The chipset of a server's motherboard gives off 8 W, more than its bare top can shed.

1. Chip: 27 x 27 mm, flat on top.
2. Air at up to 55 °C passes over the board in one direction, at a few metres a second. The cooling part should stay below 100 °C.
3. A wire clip, 1 mm thick, holds it down with 6 N. The wire runs straight across the chip's middle, at right angles to the air, with its underside 2.5 mm above the chip.
4. The clip's legs run along both sides, 22.5 mm from the middle.
5. Yearly need: 2,000.

The chip is too small to shed 8 W, so the sink spreads the heat over a 38 x 38 mm base, which still clears the clip's legs by 3.5 mm a side. It is sawn from an extruded profile of aluminium 6063-T6; the saw and a few cross cuts are all the work it needs.

The base is 2.5 mm thick, which puts its top where the wire must press. Eleven fins, 1.2 mm thick, run along the air and end 12 mm above the chip, with gaps of about 2.5 mm.

The wire has to cross those fins. A 2.5 mm cut through their middle, down to the base, lets it lie flat and press over the chip's centre. Two more cuts of the same width lie 7 mm either side.

About 84 cm² of surface remains. At 30 W/m²K the rise is 8 / (30 x 0.0084) = 32 K, to about 87 °C.

The model, in CadQuery:

```python
"""Chipset sink."""

import cadquery as cq

CHIPSET_SINK = {"width": 38, "length": 38, "height": 12, "base": 2.5, "fin": 1.2, "count": 11}
CROSS_CUTS = (-7, 0, 7)
CROSS_CUT = 2.5


def comb(width, length, height, base, fin, count):
    """Section of an extruded sink."""
    lefts = [-width / 2 + k * (width - fin) / (count - 1) for k in range(count)]
    teeth = [p for x in lefts for p in ((x, base), (x, height), (x + fin, height), (x + fin, base))]
    return [(-width / 2, 0), *teeth[1:-1], (width / 2, 0)]


size = CHIPSET_SINK
sink = cq.Workplane("XZ").polyline(comb(**size)).close().extrude(size["length"] / 2, both=True)

cross_cuts = (
    cq.Workplane("XY", origin=(0, 0, size["base"]))
    .pushPoints([(0, y) for y in CROSS_CUTS])
    .rect(size["width"], CROSS_CUT)
    .extrude(size["height"] - size["base"])
)

result = sink.cut(cross_cuts)
```
